We need the locking half of a spring latch under a box's lid. All sizes are in mm from the middle of the finger cup above it, z 0 at the floor of the lid's pocket, y forward.

The finger cup comes down through the floor, whose underside is at z -1. Behind y -14 that underside rises at 45° to the lid's own, at z 0.5. The cup is 18.6 x 16.6 outside and tapers slightly. At each side it has a barb, 7 wide and 0.6 proud, that catches upwards at z -6.2.

The box's lip is 1 thick, with its underside at z -0.5 and its edge at y -20. Shut, the bolt must reach at least 2 under it, hold against a straight pull on the lid, and push the lid forward off that edge. When the lid is pressed down the bolt must give way by itself.

A spring, 6 outside and 4.6 inside, works along y at z -6, between the bolt and a plate at y 25.1 with a 4.4 hole. It gives 8 N shut and 14 N after 4 of travel. Quantity: 10,000 a year.

The bolt is a ring that snaps round the cup, moulded in acetal so that it slides dry and rides over the lip without scraping the coat. Walls are 1.8 mm. The ring is 8 mm high, but only 5 mm at the sides, where the barbs catch.

A 12 mm wide nose reaches 2.8 mm under the lip. Its flat land lies 0.4 mm below the lip, so a pull on the lid meets a square face that cannot push the bolt back. Where the land ends, a square shoulder butts on the lip's edge, and the spring's other end pushes the lid forward with 8 N. The spring acts 5.5 mm below that contact, which tips the nose up towards the lip.

The bevel underneath rises 7.2 mm over 4.5, so pressing the lid down drives the bolt back.

A 3.3 mm tail carries the spring and ends 1.4 mm beyond the 1 mm plate when shut, so it stays guided.

The part in FreeCAD (millimetres):

```python
"""Latch bolt. A ring round the finger cup, with a bevelled nose and a tail for the spring."""

import math

import FreeCAD as App
import Part
from FreeCAD import Vector

DEPTH = 200
HEIGHT = 43.4
T = 1
LID_PLAY = 0.5
RIM = HEIGHT - T
PAN_REAR = -DEPTH / 2 + T + LID_PLAY
LATCH_LIP = 5
POCKET_H = 1.5
CUP_Y, LATCH_Z = -73.5, HEIGHT - POCKET_H
PLAY = 0.2
CUP_W = 16
CUP_L = 14
CUP_WALL = 1.3
CUP_OUT = (CUP_W + 2 * CUP_WALL, CUP_L + 2 * CUP_WALL)
BOLT_TOP, BOLT_WALL, BOLT_RING, BOLT_H = -T - PLAY, 1.8, 5, 8
BOLT_FRONT = CUP_OUT[1] / 2 + BOLT_WALL
LIP_EDGE = (PAN_REAR + LATCH_LIP - CUP_Y, RIM - T - LATCH_Z)
NOSE_W, NOSE_TIP, NOSE_BEVEL = 12, LIP_EDGE[0] - 2.8, 4.5  # 2.8 under the lip
SHOULDER, SHOULDER_L = 0.4, 0.5  # on the nose, this far below and above the lip's edge, and its flat top
BARB_W = 7
BARB_Z = BOLT_TOP - BOLT_RING
TAIL_D, TAIL_L, TAIL_Z = 3.3, 17.4, -6
DRAFT = 1

width = CUP_OUT[0] + 2 * BOLT_WALL
nose = -NOSE_TIP - BOLT_FRONT
y, land, top = LIP_EDGE[0], LIP_EDGE[1] - SHOULDER, LIP_EDGE[1] + SHOULDER


def rounded_rectangle(size_x, size_y, radius, y_mid, z):
    """A horizontal wire, centred on x = 0 and y_mid."""
    dx, dy = size_x / 2 - radius, size_y / 2 - radius
    corners = [(dx, dy), (-dx, dy), (-dx, -dy), (dx, -dy)]
    arcs = [
        Part.makeCircle(radius, Vector(cx, y_mid + cy, z), Vector(0, 0, 1), 90 * i, 90 * (i + 1))
        for i, (cx, cy) in enumerate(corners)
    ]
    edges = []
    for arc, following in zip(arcs, arcs[1:] + arcs[:1]):
        edges += [arc, Part.makeLine(arc.Vertexes[-1].Point, following.Vertexes[0].Point)]
    return Part.Wire(edges)


def drafted_block(size_x, size_y, radius, y_mid, z_top, taper):
    """A rounded rectangle, extruded down from z_top by the bolt's height."""
    inset = BOLT_H * math.tan(math.radians(taper))
    upper = rounded_rectangle(size_x, size_y, radius, y_mid, z_top)
    lower = rounded_rectangle(
        size_x - 2 * inset, size_y - 2 * inset, radius - inset, y_mid, z_top - BOLT_H
    )
    return Part.makeLoft([upper, lower], True, True)


def side_profile(points, half_width):
    """A polygon of (y, z) points, extruded to half_width on both sides of x = 0."""
    outline = [Vector(-half_width, py, pz) for py, pz in points]
    face = Part.Face(Part.makePolygon(outline + outline[:1]))
    return face.extrude(Vector(2 * half_width, 0, 0))


# the ring, and the nose as a channel whose bevel rides over the lip
bolt = (
    drafted_block(width, 2 * BOLT_FRONT, BOLT_WALL / 2, 0, BOLT_TOP, DRAFT)
    .fuse(drafted_block(NOSE_W, -NOSE_TIP, BOLT_WALL / 2, NOSE_TIP / 2, BOLT_TOP, DRAFT))
    .cut(drafted_block(*CUP_OUT, BOLT_RING / 2, 0, BOLT_TOP, -DRAFT))
    .cut(
        drafted_block(
            NOSE_W - 2 * BOLT_WALL, 2 * nose, BOLT_WALL / 2, -BOLT_FRONT - nose, BOLT_TOP - BOLT_WALL, -DRAFT
        )
    )
)

# a land that locks under the lip, and a square shoulder that butts on its edge and so presses the lid forward
shoulder = side_profile(
    [
        (NOSE_TIP, BOLT_TOP),
        (y + SHOULDER_L + top - BOLT_TOP, BOLT_TOP),
        (y + SHOULDER_L, top),
        (y, top),
        (y, land),
        (NOSE_TIP + SHOULDER, land),
    ],
    NOSE_W / 2 - BOLT_WALL,
)
bolt = bolt.fuse(shoulder)

# ledges for the finger cup's barbs
ledge_h = BOLT_H - BOLT_RING
ledge_bottom = (BARB_W + 4) / 2
ledge_top = ledge_bottom - ledge_h / math.tan(math.radians(65))
ledges = side_profile(
    [
        (-ledge_bottom, BARB_Z - ledge_h),
        (ledge_bottom, BARB_Z - ledge_h),
        (ledge_top, BARB_Z),
        (-ledge_top, BARB_Z),
    ],
    width / 2,
)
bevel = side_profile(
    [
        (NOSE_TIP, BOLT_TOP - 0.8),
        (NOSE_TIP, BOLT_TOP - BOLT_H),
        (NOSE_TIP + NOSE_BEVEL, BOLT_TOP - BOLT_H),
    ],
    width / 2,
)
bolt = bolt.cut(ledges).cut(bevel)

tail = Part.makeCylinder(
    TAIL_D / 2,
    BOLT_WALL / 2 + TAIL_L,
    Vector(0, BOLT_FRONT - BOLT_WALL / 2, TAIL_Z),
    Vector(0, 1, 0),
)
tail = tail.makeChamfer(0.5, [e for e in tail.Edges if e.BoundBox.YMin > BOLT_FRONT])

result = bolt.fuse(tail).removeSplitter()
Part.show(result)
```
